This cover closes the top of a welding positioner's housing and serves as a shelf for its hand control. Taking the housing's rear edge, its centre line and the top of its two cross members (190 and 350 mm from the rear) as datums, the side plates' outer faces are 600 mm apart, give or take a little from welding, with M10 threads 26 and 447 mm from the rear and 21 mm down; a drive swings up through the housing as near as 410 mm from the rear, within 250 mm of the centre line, and needs a 25 mm finger gap, while the rear door's top edge sweeps up to 36 mm below the cross members. Spatter falls on it, and 60 are needed a year.

A shelf that people lean on wants some stiffness, so I use 3 mm DC01, laser-cut and folded down on three sides. It lies on the cross members. The side flanges stand 2 mm off each plate, and washers fill that gap, so a frame welded slightly wide or narrow still fits. Holes of 12 mm give the M10 bolts play.

The fourth side is a notch 572 mm wide that starts 370 mm from the rear. That leaves 40 mm to the swinging drive, more than the 25 asked. Narrow arms run on beside the notch to 470 mm and reach the front bolts. The flanges drop 37 mm from the top face, so the rear lip ends 34 mm below the cross members, 2 mm above the door's sweep. The rear corners are left open and need no welding.

The model, in build123d:

```python
"""Top cover, drawn upside down: z runs down from its top face, so the cross members' top is at z = 3; y runs forward from the housing's rear edge.
COVER_Z and the second figure of each bolt are heights above the floor."""

from build123d import *

HALF = 300
PLATE = 12
INNER = HALF - PLATE
TIE_W = 40
TIE_Y = 350
COVER_T, COVER_Z, COVER_L, COVER_DROP, COVER_CORNER = 3, 862, 470, 37, 8
COVER_GAP, COVER_HOLE = 2, 12  # washers, as many as the welded frame's width asks, fill the gap at each bolt
COVER_NOTCH_W, COVER_NOTCH_Y = 2 * (INNER - 2), TIE_Y + TIE_W / 2  # the rotation drive swings out through it with 40 to spare; ISO 13854 asks 25 for a finger
COVER_BOLTS = [(26, 838), (447, 838)]


def flange(middle, outward, t, r, high):
    """Section of a flange that is folded up from a sheet on z = 0; middle is the point under its outer face."""
    with BuildSketch(Plane(origin=(*middle, 0), x_dir=(*outward, 0), z_dir=(outward[1], -outward[0], 0))) as sketch:
        with Locations((-r - t, r + t)):
            Circle(r + t)
            Circle(r, mode=Mode.SUBTRACT)
        Rectangle(r + t, r + t, align=(Align.MAX, Align.MIN), mode=Mode.INTERSECT)
        with Locations((0, r + t)):
            Rectangle(t, high - r - t, align=(Align.MAX, Align.MIN))
    return sketch.sketch


side, bend = HALF + COVER_GAP + COVER_T, 2 * COVER_T
with BuildPart() as cover:
    with BuildSketch():
        with Locations((0, bend - COVER_T)):
            Rectangle(2 * (side - bend), COVER_L + COVER_T - bend, align=(Align.CENTER, Align.MIN))
        with Locations((0, COVER_L)):
            RectangleRounded(COVER_NOTCH_W, 2 * (COVER_L - COVER_NOTCH_Y), 20, mode=Mode.SUBTRACT)
    extrude(amount=COVER_T)
    extrude(flange((0, -COVER_T), (0, -1), COVER_T, COVER_T, COVER_DROP), INNER - 2, both=True)
    for way in (1, -1):
        extrude(flange((way * side, (COVER_CORNER + COVER_L) / 2), (way, 0), COVER_T, COVER_T, COVER_DROP), (COVER_L - COVER_CORNER) / 2, both=True)
    with Locations(*[Location((0, y, COVER_Z - z), (0, 90, 0)) for y, z in COVER_BOLTS]):
        Hole(COVER_HOLE / 2)

result = cover.part
```
